Both fingers of an air gripper slide in this guide, which seats on the 63 × 33.6 mm front face of an aluminium body. Take the middle of that face as datum. The levers' pocket, 48 mm long, opens along the face's middle line. The face also has four M4 threads, at ±22 mm along and ±12.7 mm across, and two easy 3.04 mm holes for 3 mm dowels, at ±27.75 mm on the middle line. Each finger's foot is 12 mm wide and 22 mm long; its outer end travels from 24.65 to 31.65 mm from the centre. It rides on two rows of loose 3 mm balls, centred 6.15 mm either side of the middle line and 7 mm below the face. The foot's top lies 3.8 mm below the face. Levers 6 mm thick, pivoted 9.8 mm above the face at ±16 mm, reach down into the feet and swing 12.6° each way. Each finger may carry 160 N sideways, 37 mm below the face, and must not rock. A rubber cover leaves 64 × 34.5 mm of room. Make 10,000 a year.

Loose balls need hard, accurate tracks, so the guide is 420 stainless: investment cast to a channel, hardened, then ground on its back, in its tracks and in its dowel holes. Casting saves milling the channel from solid.

- The channel is 13 mm wide, which leaves 0.5 mm each side of a foot. The rails beside it are 10.1 mm thick, and the web is 3.3 mm.
- Each track is a pointed arch of two 1.6 mm arcs. A ball touches its two flanks at 45°, and the balls are graded to be 0.002 mm too large for the tracks, which stops the rocking.
- The length is 63 mm. At full opening a ball centre can lie 30.15 mm out, still inside the track. Cones at the ends lead the balls in.
- Two 15 × 7 mm windows pass the levers.
- Four M4 screws go through the rails, with their heads sunk in side seats.
- Two 3 mm dowel holes, 55.5 mm apart, lie between window and end, with 2.25 mm or more of wall. They are ground to J6, 2.996 to 3.002 mm, so that every p6 pin is a press fit.

The model, in CadQuery:

```python
"""Guide. Channel with a ball track in each wall. Origin: the middle of the face that lies on the body."""

from math import cos, radians, sin, sqrt
import cadquery as cq

PIVOT_X = 16
EDGE = 0.3  # edge break and lead-in
FLANGE_W = 63
POCKET_L = 48
GUIDE_SCREW_X = 22
GUIDE_SCREW_Y = 12.7
DOWEL_D = 3
DOWEL_TIGHT = DOWEL_D
GUIDE_L, GUIDE_W, GUIDE_H, GUIDE_WEB, CHANNEL_W = 63, 33.2, 10.5, 3.3, 13
WINDOW_L, WINDOW_W, WINDOW_R = 15, 7, 2.2
BOLT_HOLE, HEAD_ROOM_D, HEAD_ROOM_H, GUIDE_FILLET = 4.3, 8.1, 4.5, 0.5
BALL_D = 3
TRACK_Y, TRACK_DROP = 6.15, 7  # a row of balls from the middle and from the guide's back
TRACK_R, CONTACT_ANGLE, PRELOAD = 1.6, 45, 0.002  # gothic arches: each ball bears at four points, and is this much too large for them
TRACK_SINK = 3.8  # lead-in for the balls at the tracks' ends
SIDES = (1, -1)
ARCH_OFFSET = TRACK_R - (BALL_D - PRELOAD) / 2  # from a ball's centre to that of a flank
ARCH_BACK, ARCH_ASIDE = ARCH_OFFSET * cos(radians(CONTACT_ANGLE)), ARCH_OFFSET * sin(radians(CONTACT_ANGLE))
DOWEL_X = (POCKET_L + FLANGE_W) / 4  # midway between the end of the body's lever pocket and that of its front face
DOWELS = [(i * DOWEL_X, 0) for i in SIDES]
GUIDE_SCREWS = [(i * GUIDE_SCREW_X, j * GUIDE_SCREW_Y) for i in SIDES for j in SIDES]


def track(way):
    """A ball track along x. Its section is two arcs that meet in a point toward way along y."""
    y = way * (TRACK_Y - ARCH_BACK)
    half_width = sqrt(TRACK_R**2 - ARCH_ASIDE**2)
    half_height = TRACK_R - ARCH_ASIDE
    return (
        cq.Workplane("YZ")
        .moveTo(y - half_width, -TRACK_DROP)
        .threePointArc((y, -TRACK_DROP + half_height), (y + half_width, -TRACK_DROP))
        .threePointArc((y, -TRACK_DROP - half_height), (y - half_width, -TRACK_DROP))
        .close()
        .extrude(GUIDE_L, both=True)
    )


def guide_channel():
    """The room between the guide's rails, with both tracks."""
    room = (
        cq.Workplane("XY")
        .box(2 * GUIDE_L, CHANNEL_W, GUIDE_H, centered=(True, True, False))
        .translate((0, 0, -GUIDE_WEB - GUIDE_H))
        .edges("|X")
        .fillet(GUIDE_FILLET)
    )
    for j in SIDES:
        room = room.union(track(j))
    return room


def guide_form():
    """The guide without channel, holes and screw seats."""
    windows = (  # lever windows
        cq.Workplane("XY")
        .pushPoints([(i * PIVOT_X, 0) for i in SIDES])
        .rect(WINDOW_L, WINDOW_W)
        .extrude(-GUIDE_H)
        .edges("|Z")
        .fillet(WINDOW_R)
    )
    return (
        cq.Workplane("XY")
        .rect(GUIDE_L, GUIDE_W)
        .extrude(-GUIDE_H)
        .edges("|Z or <Z")
        .chamfer(2 * EDGE)
        .cut(windows)
    )


head_room = (
    cq.Workplane("XY")
    .slot2D(3 * HEAD_ROOM_D, HEAD_ROOM_D, 90)
    .extrude(HEAD_ROOM_H)
    .faces(">Z")
    .edges()
    .fillet(GUIDE_FILLET)
)

guide = guide_form().faces(">Z").edges().chamfer(EDGE).cut(guide_channel())
for i in SIDES:
    for j in SIDES:
        lead_in = cq.Solid.makeCone(  # lead-ins for the balls
            TRACK_SINK / 2,
            0,
            TRACK_SINK / 2,
            pnt=cq.Vector(i * GUIDE_L / 2, j * TRACK_Y, -TRACK_DROP),
            dir=cq.Vector(-i, 0, 0),
        )
        guide = guide.cut(cq.Workplane(obj=lead_in))
        # seats for the screw heads, open to the sides
        guide = guide.cut(head_room.translate((i * GUIDE_SCREW_X, j * (GUIDE_SCREW_Y + HEAD_ROOM_D), -GUIDE_H)))
for places, d in ((GUIDE_SCREWS, BOLT_HOLE), (DOWELS, DOWEL_TIGHT)):
    guide = (
        guide.faces(">Z")
        .workplane(origin=(0, 0, 0))
        .pushPoints(places)
        .cskHole(d, d + 2 * EDGE, 90)
    )

result = guide
```
